Design the bar with which a driverless tilling robot touches people and posts. It must span at least the 1,100 mm over the tracks.

Two parallel rods carry it, 20 mm across, running fore and aft 255 mm to each side of the machine's centre plane. Each has an upright through-slot, centred on the rod 10 mm behind its tip, 7 mm fore and aft by 13 mm across. The guides' front faces stand 127.5 mm behind the slots' centres, and we want at least 105 mm of travel before the bar meets them.

A push may come at one end only. One rod then goes back by up to 106 mm while the other stays, and nothing may bind. Each rod's spring presses with 22 N at rest and 80 N at full travel. Expect wet soil, fertiliser and scrapes. 200 a year.

A straight round tube is enough, and it has no edges towards a person once bought plastic plugs for 35 x 2 mm tube cover its two sawn ends. I saw it from 35 x 2 mm stainless 304, 1,200 mm long, because paint would soon be scraped off. Its radius of 17.5 mm leaves 110 mm of travel.

Each rod enters through a slot in the rear wall only, and a 5 mm pin through tube and rod holds it. The pins decide whether the bar binds. With one rod back by 106 mm the bar lies askew, and the pins draw together across the machine. Set over the rods' centres, 510 mm apart, each would have to slide 5.6 mm inwards, but the rod's slot allows 4 mm. At 516 mm apart they start 3 mm outside and end 2.5 mm inside.

The rear slots are 36 x 21 mm, which lets the rods tilt by 12°. They are also the weakest sections. A push at one end that drives its rod fully back bends the tube there with 16 N m, about 20 MPa.

CAD program (CadQuery, mm):

```python
"""Bumper."""

import cadquery as cq

BUMPER_PIN = (5, 35)
SIDES = (-1, 1)
BUMPER_D = 35
BUMPER_WALL = 2
BUMPER_X = 600
PUSH_X = 255
PUSH_SOCKET, PUSH_EYE = (36, 21), (13, 7)  # slots in tube and rods: at a push on one end the tube turns, and its pins slide inward in the rods
BUMPER_PINS = [(side * (PUSH_X + (PUSH_EYE[0] - PUSH_EYE[1]) / 2), 0) for side in SIDES]


def holes(d, points, plane="XY", reach=40):
    """Holes square to a plane, through all that lies within reach of it."""
    return cq.Workplane(plane).pushPoints(points).circle(d / 2).extrude(reach, both=True)


bumper = (
    cq.Workplane("YZ")
    .workplane(offset=-BUMPER_X)
    .circle(BUMPER_D / 2)
    .circle(BUMPER_D / 2 - BUMPER_WALL)
    .extrude(2 * BUMPER_X)
)
sockets = cq.Workplane("XZ").pushPoints(BUMPER_PINS).slot2D(*PUSH_SOCKET).extrude(-BUMPER_D)
bumper = bumper.cut(sockets).cut(holes(BUMPER_PIN[0], BUMPER_PINS))

result = bumper
```
